- The upper wrist link of an ultrasound robot: it swivels under a fixed housing and carries the tilt drive. Two a year.
- Datum: where the vertical swivel axis crosses the level tilt axis.
- Swivel: bearings 30 x 37 x 4 in the housing, at heights 59.5 and 76. A 120-tooth gear of module 0.5 sits on the link from 50.5 and drives it with up to 2.8 N m. The housing's underside is at 58.5. Four 20-tooth pinions drive the gear, 35 mm from the swivel axis; their shafts reach down to 50.5.
- The link hangs from a collar on the upper bearing: 35 mm across, on the shaft from 80 to 88, held by two 2.2 mm tapping screws.
- Homing: a mark on the housing reaches down to 48.5, 45 to 51 mm from the swivel axis and 45° left of ahead. A pointer on the link meets it.
- Tilt: a 6 mm axle. Two gears of 61 mm diameter fill 13 to 19 mm either side of the middle, each on a 30 x 37 x 4 bearing from 8.5 to 12.5.
- Tilt motors: two a side, 15 mm cans 21 long, ears on a 20 mm pitch, shafts 35 mm from the tilt axis.
- The next link's cheeks, 27 mm in radius, start at 19.3 mm and tilt 5° up to 70° down.
- Five 2 mm leads come from above: one ends at the tilt motors, four go on into the next link.
- Load: 27 N upward, 160 mm ahead.

Shaft, gear seat, motor hood and tilt drum have to be one body if the leads are to run inside it. Sintered nylon allows those internal ways; the shaft and bearing seats are milled afterwards.

The shaft is 29.97 mm across, a push fit in the bearings, with a 20 mm bore for the leads. The load bends it with 27 × 0.16 = 4.3 N m, only 2 MPa in that tube.

At the shaft's foot a hexagon, 40 mm across flats and 3 mm high, takes the gear's torque, so its screws only hold it down. A rim of 87 mm diameter surrounds the gear and stops 1 mm under the housing.

The drum is 38 mm wide and holds both tilt bearings and a boss for the axle. The four motors sit behind it in a hood of 47 mm radius, away from the cheeks' tilting range. Their screw holes are drilled from the machined seats, which sets the gear centres. A slot through the drum lets the leads follow the tilt.

CAD program (CadQuery, mm):

```python
"""L1 link. Shaft, tray, neck, and the drum with its motor hood. J4 is the swivel, J5 the tilt."""

from math import cos, radians, sin
import cadquery as cq

MODULE = 0.5
GEAR_TEETH = 120
SPUR_TEETH = 20
GEAR_B = 6
MOTOR_R = MODULE * (GEAR_TEETH + SPUR_TEETH) / 2
GEAR_ROOM = 31.3
CAN_D = 15
EAR_PITCH = 20
EAR_T = 1
EAR_PILOT = 7.5
BIG = (30, 37, 4)
J4_BEARINGS = (59.5, 76)
J4_BORE = 20
COLLAR_D, COLLAR_H, COLLAR_SCREWS = 35, 8, (155, 205)
RIM_D, RIM_Z, TRAY_Z, NECK_D, NECK_Z = 87, (48.5, 57.5), 50, 80, 36
GEAR_A_Z, HEX_A, HEX_A_H, GEAR_SCREW_R = 50.5, 40, 3, 25.5
HOOD_R, DRUM_R, DRUM_HALF, WRIST_HALF, J5_MOTORS = 47, 33, 19, 40.8, (129, 177)
J5_AXLE = (6, 90)
PLASTIC_PRESS, WIDE_PLASTIC_PRESS = 0.05, 0.08  # of metal in plastic, to 25 mm and over
PUSH_FIT = 0.03
PILOT = {2.2: 1.7, 2.9: 2.3, 3: 2.55}  # for screws that form their thread in nylon
SIDES = (1, -1)


def polar(r, angle):
    return r * cos(radians(angle)), r * sin(radians(angle))


def upright(r, angle, y=0):
    """A point of the side view."""
    x, z = polar(r, angle)
    return cq.Vector(x, y, z)


def side(y):
    """Sketch plane with x forward and z up; it extrudes toward -y."""
    return cq.Workplane("XZ", origin=(0, y, 0))


def lathe(plane, *corners):
    """An outline of (radius, height), revolved about the upright axis of its plane."""
    return cq.Workplane(plane).polyline(corners).close().revolve(360, (0, 0, 0), (0, 1, 0))


def tight(bearing):
    """Its seat in nylon, as bored."""
    return bearing[1] - (PLASTIC_PRESS if bearing[1] <= 25 else WIDE_PLASTIC_PRESS)


def motor_frame(origin, shaft, terminals):
    return cq.Location(cq.Plane(origin, terminals.cross(shaft), shaft))


J5_PLACES = [motor_frame(upright(MOTOR_R, a, s * (DRUM_HALF + 1)), cq.Vector(0, -s, 0), upright(1, a)) for s in SIDES for a in J5_MOTORS]


def motor_pocket(depth):
    """Room for a motor and its ear screws, in the motor's frame."""
    return (
        cq.Workplane("XY").circle(CAN_D / 2 + 0.5).extrude(-depth)
        .union(cq.Workplane("XY").circle(6.1).extrude(8))
        .union(cq.Workplane("XY", origin=(0, 0, -depth)).box(9.2, 10.2, depth, centered=(True, False, False)))
        .union(cq.Workplane("XY").slot2D(EAR_PITCH + 5.2, 5.2).extrude(-depth))
        .union(
            cq.Workplane("XY", origin=(0, 0, -EAR_T))
            .pushPoints([(s * EAR_PITCH / 2, 0) for s in SIDES])
            .circle(PILOT[2.2] / 2)
            .extrude(EAR_PILOT)
        )
    )


COLLAR_Z = J4_BEARINGS[1] + BIG[2]
GEAR_B_Y = DRUM_HALF - GEAR_B


def ring_part(y, inner, outer, start, end, length):
    middle = (start + end) / 2
    return (
        side(y)
        .moveTo(*polar(inner, start))
        .lineTo(*polar(outer, start))
        .threePointArc(polar(outer, middle), polar(outer, end))
        .lineTo(*polar(inner, end))
        .threePointArc(polar(inner, middle), polar(inner, start))
        .close()
        .extrude(length)
    )


top, tip, bearing, shaft, room = COLLAR_Z + COLLAR_H, polar(HOOD_R, 49), GEAR_B_Y - 0.5, (BIG[0] - PUSH_FIT) / 2, tight(BIG) / 2

# the motor hood
link = (
    side(WRIST_HALF)
    .polyline([(tip[0] + 8, tip[1] + 1.1), (tip[0] + 8, 50), (-50, 50), (-50, -10.5), polar(DRUM_R, 232), (0, 0), polar(GEAR_ROOM - 1, 99)])
    .close()
    .extrude(2 * WRIST_HALF)
    .intersect(side(WRIST_HALF).circle(HOOD_R).extrude(2 * WRIST_HALF).faces("<Y or >Y").chamfer(1))
)

# the drum
link = link.union(side(DRUM_HALF).circle(DRUM_R).extrude(2 * DRUM_HALF)).union(
    side(DRUM_HALF)
    .polyline([(0, 0), polar(DRUM_R, 46), (tip[0] + 3, NECK_Z + 1), (0, NECK_Z + 1)])
    .close()
    .extrude(2 * DRUM_HALF)
)

# neck, tray and shaft
link = link.union(
    lathe(
        "XZ",
        (0, NECK_Z), (NECK_D / 2, NECK_Z), (NECK_D / 2, RIM_Z[0]), (RIM_D / 2, RIM_Z[0]), (RIM_D / 2, RIM_Z[1]),
        (RIM_D / 2 - 2.2, RIM_Z[1]), (RIM_D / 2 - 2.2, TRAY_Z), (28.5, TRAY_Z), (28.5, GEAR_A_Z), (shaft, GEAR_A_Z),
        (shaft, top - 0.6), (shaft - 0.6, top), (0, top),
    )
)

# behind, the neck runs down to the hood
link = link.union(
    cq.Workplane("XY", origin=(0, 0, NECK_Z))
    .moveTo(0, NECK_D / 2)
    .threePointArc((-NECK_D / 2, 0), (0, -NECK_D / 2))
    .close()
    .extrude(-12)
)

# the pointer by which J4 is homed
link = link.union(
    cq.Workplane("XY", origin=(0, 0, RIM_Z[0] - 6))
    .polyline([polar(NECK_D / 2 - 1, 39), polar(HOOD_R, 45), polar(NECK_D / 2 - 1, 51)])
    .close()
    .extrude(4)
)

# the gear's hexagon, with a corner on +x
link = link.union(
    cq.Workplane("XY", origin=(0, 0, GEAR_A_Z))
    .polyline([polar(HEX_A / 2 / cos(radians(30)), 60 * k) for k in range(6)])
    .close()
    .extrude(HEX_A_H)
)

# gear room and bearing seat, round the axle's boss
gear_room = lathe(
    "XY",
    (7, bearing - BIG[2] - 0.7), (17, bearing - BIG[2] - 0.7), (17, bearing - BIG[2]), (room, bearing - BIG[2]),
    (room, bearing - 0.4), (room + 0.4, bearing), (GEAR_ROOM, bearing), (GEAR_ROOM, WRIST_HALF), (0, WRIST_HALF),
    (0, DRUM_HALF - 0.5), (7, DRUM_HALF - 0.5),
)
hood_screw = side(WRIST_HALF).moveTo(-7, 35.5).circle(2.5 / 2).extrude(5)
for tool in (gear_room, hood_screw):
    link = link.cut(tool).cut(tool.mirror("XZ"))

pocket = motor_pocket(WRIST_HALF - DRUM_HALF).val()
for place in J5_PLACES:
    link = link.cut(cq.Workplane(obj=pocket.moved(place)))

# the leads' window behind the motors
link = link.cut(ring_part(WRIST_HALF, 39.3, 45.2, J5_MOTORS[0] - 5, J5_MOTORS[1] + 5, 2 * WRIST_HALF))

# room for the ears of two motors
for y in (WRIST_HALF, -DRUM_HALF - 1):
    link = link.cut(ring_part(y, MOTOR_R - 1, 41, J5_MOTORS[0] + 6, J5_MOTORS[1] - 6, WRIST_HALF - DRUM_HALF - 1))

# the leads' way from the shaft to the window and to the next link
leads = (
    side(6)
    .polyline([(-9, 40), (9, 40), (13, 24), (40, 12), (40, -40), (0, -40), (0, 0), polar(43, 166), polar(43, 140), (-14, 30)])
    .close()
    .extrude(12)
)
for corner in ((13, 0, 24), (-14, 0, 30)):
    leads = leads.edges("|Y").edges(cq.selectors.NearestToPointSelector(corner)).fillet(4)
link = link.cut(leads.cut(side(6).circle(7).extrude(12)))

# bores of the shaft and the axle, with lead-in chamfers
link = link.cut(
    lathe("XZ", (0, top), (J4_BORE / 2 + 1.5, top), (J4_BORE / 2, top - 1.5), (J4_BORE / 2, 28), (0, 28))
)
mouth = 0.5 - DRUM_HALF
link = link.cut(
    lathe(
        "XY",
        (0, mouth), (J5_AXLE[0] / 2 + 0.4, mouth), (J5_AXLE[0] / 2, mouth + 0.4),
        (J5_AXLE[0] / 2, mouth + 2 * DRUM_HALF), (0, mouth + 2 * DRUM_HALF),
    )
)

# screw holes of the gear and the collar
link = link.cut(
    cq.Workplane("XY", origin=(0, 0, GEAR_A_Z))
    .polarArray(GEAR_SCREW_R, 30, 360, 6)
    .circle(PILOT[2.2] / 2)
    .extrude(-8)
)
for a in COLLAR_SCREWS:
    head = cq.Plane((*polar(COLLAR_D / 2 - 0.5, a), COLLAR_Z + COLLAR_H / 2 + 0.5), (0, 0, 1), (*polar(1, a), 0))
    link = link.cut(cq.Workplane(head).circle(PILOT[2.2] / 2).extrude(-9))

result = link
```
